- One of two outer races under a slide table. Each faces one flank of a fixed centre rail.
- Table seat: flat, on top. A shoulder stands 18.8 mm from the rail's flank.
- Rail: 12 mm high, its top level with the seat, its groove axis 6 mm below.
- Rollers: 6 x 5.8 mm, each tilted 45° and crossed at 90° to the next, across a 1.8 mm gap; the row is 73 mm long and moves 5 mm along the race.
- Table threads: M5, at 20 and 53 mm from the front end, 9.7 mm from the rollered face.
- The fixed body lies 16 mm below the seat.
- One guide is pushed sideways by set screws to preload the rows; the shoulder behind it stands 0.5 mm further out, 19.3 mm from the rail's flank.
- Worst roller load: about 1,400 N, in an end-stop knock.
- Plates screwed on both ends keep the rollers in.
- 6,000 a year.

Line contact at 1,400 N reaches about 2,060 MPa, which calls for a hard race. I mill O1 tool steel from bright flat bar, induction harden it along the groove to about 60 HRC and grind it.

The bar is 86 x 17 x 12 mm. The width leaves the 1.8 mm roller gap, and the height matches the rail, so both can be put together on a flat plate.

The 90° groove is 3.34 mm deep, with a 1 mm relief at its root for the grinding wheel. Its ends are flared to lead rollers in.

Plain 5.5 mm holes take button heads, which fit in the 4 mm below the guide. They leave about 3 mm of steel behind the relief; a 10 mm counterbore would leave 0.7 mm. The holes' 0.5 mm of play also lets the guide move for preload.

Turned over, the same piece serves the other side. Each end has one M3 thread for its plate.

The part in build123d (millimetres):

```python
"""Guide. Its groove faces -y; turned over, the same piece serves on the other side.

x runs from its front end; y = 0 and z = 0 lie at the middle of its width and height, so the table's seat is at z = 6.
"""

import math
from collections import namedtuple
from build123d import *

LEAD = 0.5  # lead-in chamfers
POINT = 140  # drill point angle
Tapped = namedtuple("Tapped", "d pitch core mouth length depth")
RAIL_W = 27
RAIL_H = 12
GUIDE_L, GUIDE_W, GUIDE_AT = 86, 17, 3  # from the table's front face
RACE_GAP, RACE_CHAMFER = 1.8, 0.5
GUIDE_Y = RAIL_W / 2 + RACE_GAP + GUIDE_W / 2
ROLLER_D = 6
V_DEPTH = ROLLER_D / math.sqrt(2) - RACE_GAP / 2  # 90 degree groove
RELIEF_W, RELIEF_DEPTH = 1, 4  # grinding relief at its root
FLARE = V_DEPTH + LEAD  # a countersink at each end of the groove leads the rollers in
GUIDE_HOLE = 5.5  # for button heads: no counterbore weakens the web behind the hardened groove
END_TAP = Tapped(3, 0.5, 2.5, 3.4, 6, 7)
GUIDE_SCREW_X, GUIDE_SCREW_Y = (23, 56), 25
DOWN = (Align.CENTER, Align.CENTER, Align.MAX)
TO_REAR = (0, 90, 0)
TO_FRONT = (0, -90, 0)
TO_SWITCHES = (90, 0, 0)


def point_length(d):
    return d / 2 / math.tan(math.radians(POINT / 2))


def countersink(d, mouth):
    Cone(d / 2, mouth / 2, (mouth - d) / 2, align=DOWN, mode=Mode.SUBTRACT)


def plain_hole(d, depth, lead=0):
    Cylinder(d / 2, depth, align=DOWN, mode=Mode.SUBTRACT)
    if lead:
        countersink(d, d + 2 * lead)


def drilled_hole(d, depth, lead=0):
    plain_hole(d, depth, lead)
    with Locations((0, 0, -depth)):
        Cone(0, d / 2, point_length(d), align=DOWN, mode=Mode.SUBTRACT)


def tapped_hole(t, flat=False):
    plain_hole(t.d, t.length)
    countersink(t.d, t.mouth)
    if t.depth:
        (plain_hole if flat else drilled_hole)(t.core, t.depth)


def outline(points, plane=Plane.XZ):
    """A closed sketch through points; in the default plane they are (radius, z) of a turned piece."""
    with BuildSketch(plane, mode=Mode.PRIVATE) as sketch:
        with BuildLine():
            Polyline(*points, close=True)
        make_face()
    return sketch.sketch


def flank(y, grooved=True):
    """The +y side of a rail from the bottom up: chamfers, and the V groove with its relief."""
    h, c, root = RAIL_H / 2, RACE_CHAMFER, RELIEF_W / 2
    groove = [(y, -V_DEPTH), (y - V_DEPTH + root, -root), (y - RELIEF_DEPTH, -root)] if grooved else []
    lower = [(y - c, -h), (y, c - h), *groove]
    return lower + [(u, -z) for u, z in reversed(lower)]


section = flank(GUIDE_W / 2, grooved=False) + [(-y, z) for y, z in reversed(flank(GUIDE_W / 2))]
with BuildPart() as guide:
    extrude(outline(section, Plane.YZ), GUIDE_L, dir=(1, 0, 0))
    with Locations(*[Location((x, -GUIDE_W / 2, 0), TO_SWITCHES) for x in (0, GUIDE_L)]):
        countersink(0, 2 * FLARE)
    with Locations(*[(x - GUIDE_AT, GUIDE_SCREW_Y - GUIDE_Y, RAIL_H / 2) for x in GUIDE_SCREW_X]):
        plain_hole(GUIDE_HOLE, RAIL_H)
    with Locations(Location((0, 0, 0), TO_FRONT), Location((GUIDE_L, 0, 0), TO_REAR)):
        tapped_hole(END_TAP)

result = guide.part
```
